Please design the panel that closes the push-handle end of our inspection cart and carries its connections. The frame opening is 724 wide and 782 high between 50 mm posts. Origin at the opening's middle, seen from outside, x right, y up.

The posts have M5 threaded inserts at (±397, ±280), with heads 1 mm proud. The handle, a 30 mm tube, leaves the frame at (±378, 416).

It holds:
- M32 cable gland at (-135, 300)
- M12 network socket at (-200, 150)
- 22 mm stop button at (200, 290)
- main switch at (250, 150), 6 mm shaft, four M4 at ±18 around it
- M20 mains inlet at (250, -90)
- M5 earth screw at (310, -150)

Cooling air enters through the lower half: at least 200 cm² free area. One electrician must be able to take the panel off and hang it back alone. Dusty workshop, 100 a year.

Everything here is a hole in a flat face, so the panel is one laser-cut blank of 2 mm DC01 steel, 814 × 792 mm, with no bends. It laps 5 mm over the rails above and below.

To let one person handle it, the two upper screw holes are keyholes: an 11 mm opening 9 mm below the seat passes a 9.5 mm button head. The lower screws come out, the upper ones are only loosened, and the panel lifts off. Two 90 × 36 mm cut-outs take snap-in pocket pulls.

Lifting by 9 mm would bring the top edge to 405 mm, into the handle tubes, whose undersides are at 401. Notches 46 wide and 16 deep in both upper corners clear them.

Ten slots of 300 × 8 mm, centred 240 mm below the middle, give 239 cm² for the air. Connector holes are 0.2 to 0.3 mm over their threads.

The model, in CadQuery:

```python
"""Service panel."""

import cadquery as cq

CLEARANCE = {3: 3.4, 4: 4.5, 5: 5.5, 6: 6.6, 8: 9}
TOP_Z, TOP_T = 1100, 90
PAD_T = 10
RIM_WALL = 5
TUBE = 50
FRAME_W = 824
FRAME_TOP = TOP_Z - TOP_T - PAD_T - RIM_WALL
CASTOR_H = 103
CASTOR_PLATE_T = 10
FRAME_BOTTOM = CASTOR_H + CASTOR_PLATE_T
POST_L = FRAME_TOP - FRAME_BOTTOM - 2 * TUBE
PANEL_SCREW_IN = 15
PANEL_SCREW_SPAN = 560
END_W, END_H, END_T = FRAME_W - 10, POST_L + 10, 2  # the end panels lap over posts and rails
END_NOTCH = (46, 16)
KEYHOLE_D, KEYHOLE_LIFT = 11, 9
PULL_CUT = (90, 36)
PULL_AT = (200, 30)
BUNDLE_Y = 135  # where the outer cables leave the cart
END_VENTS = (10, 20, 8, 300, 240)  # count, pitch, width, length, distance from the middle; a vent_side of -1 puts them below it
END_HOLES = {  # across, height from the middle, diameter
    "cables": (-BUNDLE_Y, 300, 32.2), "network": (-200, 150, 12.3), "stop": (200, 290, 22.3),
    "switch": (250, 150, 10), "mains": (250, -90, 20.3), "earth": (310, -150, CLEARANCE[5]),
}
SWITCH_HOLES = 36
END_SCREWS = [(x * (FRAME_W / 2 - PANEL_SCREW_IN), y * PANEL_SCREW_SPAN / 2) for x in (-1, 1) for y in (-1, 1)]
PULLS = [(side * PULL_AT[0], PULL_AT[1]) for side in (-1, 1)]
SWITCH_SCREWS = [(x * SWITCH_HOLES / 2, y * SWITCH_HOLES / 2) for x in (-1, 1) for y in (-1, 1)]
SERVICE_HOLES = [*END_HOLES.values(), *[(END_HOLES["switch"][0] + x, END_HOLES["switch"][1] + y, CLEARANCE[4]) for x, y in SWITCH_SCREWS]]


def rounded_plates(points, width, height, radius):
    return (
        cq.Workplane("XY")
        .pushPoints(points)
        .rect(width, height)
        .extrude(END_T)
        .edges("|Z")
        .fillet(radius)
    )


def hung_panel(width, screws, notch, corners):
    """A flat panel that hangs by keyholes on its two upper screws, and is lifted off by two pocket pulls."""
    notches = [(x * width / 2, y * END_H / 2) for x, y in corners]
    upper = [(x, y) for x, y in screws if y > 0]
    return (
        rounded_plates([(0, 0)], width, END_H, 4)
        .cut(rounded_plates(notches, 2 * notch[0], 2 * notch[1], 4))
        .cut(rounded_plates(PULLS, *PULL_CUT, 2))
        .pushPoints(screws)
        .circle(CLEARANCE[6] / 2)
        .cutBlind(END_T)
        .pushPoints([(x, y - KEYHOLE_LIFT) for x, y in upper])
        .circle(KEYHOLE_D / 2)
        .cutBlind(END_T)
        .pushPoints([(x, y - KEYHOLE_LIFT / 2) for x, y in upper])
        .rect(CLEARANCE[6], KEYHOLE_LIFT)
        .cutBlind(END_T)
    )


def end_panel(holes, vent_side):
    count, pitch, width, length, height = END_VENTS
    panel = hung_panel(END_W, END_SCREWS, END_NOTCH, [(-1, 1), (1, 1)])
    vents = (
        cq.Workplane("XY", origin=(0, vent_side * height, 0))
        .rarray(pitch, pitch, 1, count)
        .slot2D(length, width)
        .extrude(END_T)
    )
    panel = panel.cut(vents)
    for x, y, diameter in holes:
        panel = panel.pushPoints([(x, y)]).circle(diameter / 2).cutBlind(END_T)
    return panel


result = end_panel(SERVICE_HOLES, -1)
```
